- Purpose: presses a felt ring up against a fixed deck, so that a hopper keeps the direction in which it is set, and limits its turn to 20 degrees each way.
- Datum: the hopper's upright axis; angles from straight ahead.
- Felt ring on top: 88 mm outside, 70.5 mm bore.
- From the turning sleeve above, three screw heads of 6.6 mm hang down at radius 31 mm, at 90, 210 and 330 degrees.
- Three springs, 6 mm across, push up with 12 N each at radius 31 mm, at 30, 150 and 270 degrees, round M3 screws.
- A fixed 4 mm pin comes down from the deck at radius 48 mm and 157.5 degrees.
- A motor of up to 37 mm and two leads of up to 3 mm pass through the middle.
- Worst load: 5 N m against the stop.
- 500 pieces a year, used indoors.

This is a flat washer with accurate holes that must turn with the hopper yet float up and down. I laser cut it from 2 mm aluminium sheet: 112 mm outside, with a 50 mm bore for motor and leads.

The hanging screw heads serve as keys. Three 7 mm holes slide over them with 0.2 mm of play a side, so the retainer turns with the sleeve while only the springs set the pressure on the felt. Three 3.4 mm holes pass the spring screws.

The stop is an arc slot, 5 mm wide, at radius 48 mm. Its end centres lie 19.4 degrees either side of the pin's place; the 0.5 mm of play between pin and slot adds the last 0.6 degrees. The slot starts 1.5 mm outside the felt and leaves 5.5 mm of metal at the rim. At the stop, 5 N m / 0.048 m = 104 N bears on 4 x 2 mm, or 13 MPa, which the sheet takes easily.

CAD program (build123d, mm):

```python
"""Retainer."""

from math import cos, degrees, radians, sin
from build123d import *

CLEAR = {2.5: 2.9, 3: 3.4, 4: 4.5}  # ISO 273 medium
GROOVED_D = 4
SLEEVE_SCREWS = [(31 * cos(radians(a)), 31 * sin(radians(a))) for a in (90, 210, 330)]
RETAINER_D, RETAINER_BORE, RETAINER_T, RETAINER_KEY = 112, 50, 2, 7  # the heads of the sleeve screws key it
AIM_SPRINGS = [(-x, -y) for x, y in SLEEVE_SCREWS]
STOP_R, STOP_SLOT, STOP_ANGLE, AIM = 48, 5, 157.5, 20

half = AIM - degrees((STOP_SLOT - GROOVED_D) / 2 / STOP_R)
with BuildPart() as retainer:
    with BuildSketch():
        Circle(RETAINER_D / 2)
        Circle(RETAINER_BORE / 2, mode=Mode.SUBTRACT)
        with Locations(SLEEVE_SCREWS):
            Circle(RETAINER_KEY / 2, mode=Mode.SUBTRACT)
        with Locations(AIM_SPRINGS):
            Circle(CLEAR[3] / 2, mode=Mode.SUBTRACT)
        SlotArc(CenterArc((0, 0), STOP_R, STOP_ANGLE - half, 2 * half, mode=Mode.PRIVATE), STOP_SLOT, mode=Mode.SUBTRACT)
    extrude(amount=RETAINER_T)

result = retainer.part
```
